- Keeps water out of a syringe pump where its carrying handle is fixed through the top of the case.
- At each of the two fixings a round spigot, 6.5 mm across, passes through a 7.4 mm hole in the wall. The spigot is square to the wall; the hole leans 10° to it and at the wall's inner face lies 0.2 mm off its axis.
- At the left-hand fixing the case's end wall is 5.8 mm from the spigot's axis, with a 1.25 mm radius in the corner between the two walls.
- Datum: the wall's inner face. The spigot ends 0.8 mm beyond it, and a steel washer, 11 mm across with a 3.7 mm hole, is screwed hard against that end.
- The seal works in the 0.8 mm between washer and wall. It is slipped on by hand from inside the case and must stay there until the washer is on.
- When the pump is carried, the handle pulls the washer towards the wall with up to 37 N.
- Water to IPX3, with traces of 70% ethanol and dilute bleach from daily wiping.
- 20,000 a year.

At rest the spigot fixes the gap at 0.8 mm, so the seal's thickness alone sets its squeeze. A 1 mm sheet is compressed by 0.2 mm, or 20%, which is enough to close on a moulded face without much force on the screw.

The shape is a plain flat ring, so I die-cut it from EPDM sheet; it needs no mould. EPDM withstands water, ethanol and dilute bleach.

- **Bore, 6.3 mm:** 0.2 mm less than the spigot. The ring grips it, stays in place during assembly and seals along it too.
- **Outside, 10 mm:** 1 mm less than the washer, which therefore presses on the whole ring. Round the 7.4 mm hole this leaves a sealing band of (10 - 7.4) / 2 = 1.3 mm on the wall, and 1.0 mm on the side to which the hole leans. The band also carries the handle's pull: 37 N / 35.5 mm² = 1.0 N/mm², which EPDM withstands.

The left-hand fixing limits the outside, because the corner's radius begins 4.6 mm from the spigot's axis. A ring as wide as the washer would reach 5.5 mm, and the washer would squeeze its edge there to 0.4 mm, or by about 60% instead of 20%. The 10 mm ring reaches 5 mm, where the radius takes only 0.08 mm of the gap: the edge is squeezed to 0.72 mm, or by about 28%. A 9 mm ring would lie flat, but its sealing band would be only (9 - 7.4) / 2 = 0.8 mm, and 0.5 mm on the side to which the hole leans. The same 10 mm ring serves both fixings.

The model, in build123d:

```python
"""Handle seal. It lies on the washer at z = 0; once fitted, the wall's inner face is at z = 0.8."""

from build123d import *

DRAFT = 1
BOSS_D = 6.5
SEAL_T = 1
ON = (Align.CENTER, Align.CENTER, Align.MIN)


def slab(sketch, z0, z1, taper=DRAFT):
    """The sketch at z0, drawn to z1 with draft."""
    base = Plane((0, 0, z0), z_dir=(0, 0, z1 - z0))
    with BuildPart() as part:
        extrude(sketch.moved(Pos(0, 0, z0)), abs(z1 - z0), dir=base.z_dir)
        if taper:
            draft(part.faces().filter_by(Plane.XY, reverse=True), base, taper)
    return part.part


def block(at, size, z0, z1, r=0.5, taper=DRAFT):
    with BuildSketch() as plan:
        with Locations(at):
            RectangleRounded(*size, r) if r else Rectangle(*size)
    return slab(plan.sketch, z0, z1, taper)


bore = BOSS_D - 0.2
outside = 10  # less than the washer, for the corner's radius at the left-hand fixing
thick = SEAL_T
gap = 0

with BuildPart() as part:
    Cylinder(outside / 2, thick, align=ON)
    Hole(bore / 2)
    if gap:
        add(block((outside / 2, 0), (outside, gap), 0, thick, 0, 0), mode=Mode.SUBTRACT)

result = part.part
```
